High-current terminals pass through the 2 mm steel rear wall of a laboratory coater. Each is an M14 brass stud that carries 100 A at 12 V and gets warm. An insulator outside the wall has a collar that fills the 20 mm hole almost to the inner face. Your part goes inside, between the wall and the stud's nut, and keeps the nut off the steel while it is tightened.

Measured from the wall's inner face, the stud ends at 18 mm. The nut is 7 mm thick and 21 mm across flats. A cable lug is screwed against the stud's end and must not touch the nut.

Neighbouring terminals are 48 mm apart at the closest, and the cabinet's side wall is 33 mm from the stud's axis. There are four terminals in a machine, so 160 pieces a year.

The nut's pull has to reach the wall through something that insulates and doesn't creep when the stud is warm. Phenolic does both, since it is a thermoset and doesn't soften. A plain ring turned from black rod is enough, and 160 a year need no mould.

- **Outside, 30 mm:** inside its chamfer the ring bears on 4.5 mm of steel all round the 20 mm hole. The nut measures 21 / cos 30° = 24.2 mm over its corners, so the ring stands out 2.9 mm past them.
- **Thickness, 6 mm:** with the 7 mm nut this leaves 18 - 6 - 7 = 5 mm of stud, which holds the cable's lug clear of the nut. At 11 mm or more, nothing would be left.
- **Bore, 14.5 mm:** it slips over the M14 thread with 0.25 mm all round.

Both ends have the same 0.5 mm chamfer, so it can't be fitted the wrong way round.

The part in CadQuery (millimetres):

```python
"""Terminal backing."""

import cadquery as cq

TERMINAL_BORE = 14.5
BACKING_D = 30
BACKING_H = 6
EDGE = 0.5

# A round bar with both ends chamfered.
backing = (
    cq.Workplane("XY")
    .circle(BACKING_D / 2)
    .extrude(BACKING_H)
    .edges("%CIRCLE")
    .chamfer(EDGE)
)

backing = backing.cut(cq.Workplane("XY").circle(TERMINAL_BORE / 2).extrude(BACKING_H))

result = backing
```
